Operators read a cryopump's temperature from a dial worked by hydrogen vapour, and this bulb is where the hydrogen condenses, at about 20 K. It stands upright on a copper foot, 24 mm from the pump's axis: the foot has a 10 mm shoulder 8 mm above the cold station and a 6.9 mm plug rising 4 mm further, and a 1.6 mm capillary arrives from above on the same line. The station's neck fills the space out to 18 mm radius, a shield with a 60 mm hole is later passed over the bulb, and the bulb itself enters the vessel through a 15.5 mm bore; it holds hydrogen at up to 5 bar gauge when warm, with high vacuum outside, and 300 a year are required.

The bulb must follow the station's temperature closely and never leak into the vacuum. OFHC copper conducts well when cold and solders readily to foot and capillary. It is turned from bar, with all bores on one axis.

Between the station's neck and the shield's hole there are 12 mm. A 10 mm outside diameter leaves 1 mm on each side and passes the 15.5 mm entry bore easily. The 7 mm chamber is open below, where the foot's plug closes it with 0.05 mm all round for solder.

The upper end is left 4 mm thick and drilled 1.7 mm, so the thin capillary gets a long soldered joint that also holds it straight. The bulb is 28 mm long, and about 0.77 cm³ remains for hydrogen above the plug.

The 1.5 mm wall is lightly loaded: 0.6 MPa against vacuum gives 0.6 × 7 / (2 × 1.5) = 1.4 MPa.

CAD program (OpenSCAD, mm):

```openscad
// Sensor bulb.

$fn = 96;

SLIP = 0.1;
CAPILLARY_D = 1.6;
CAPILLARY_SOCKET = 4;
BULB_D = 10;
BULB_BORE = 7;
BULB_L = 28;

eps = 0.01;

difference() {
    cylinder(d = BULB_D, h = BULB_L);
    translate([0, 0, -eps])
        cylinder(d = BULB_BORE, h = BULB_L - CAPILLARY_SOCKET + eps);
    translate([0, 0, -eps])
        cylinder(d = CAPILLARY_D + SLIP, h = BULB_L + 2 * eps);
}
```
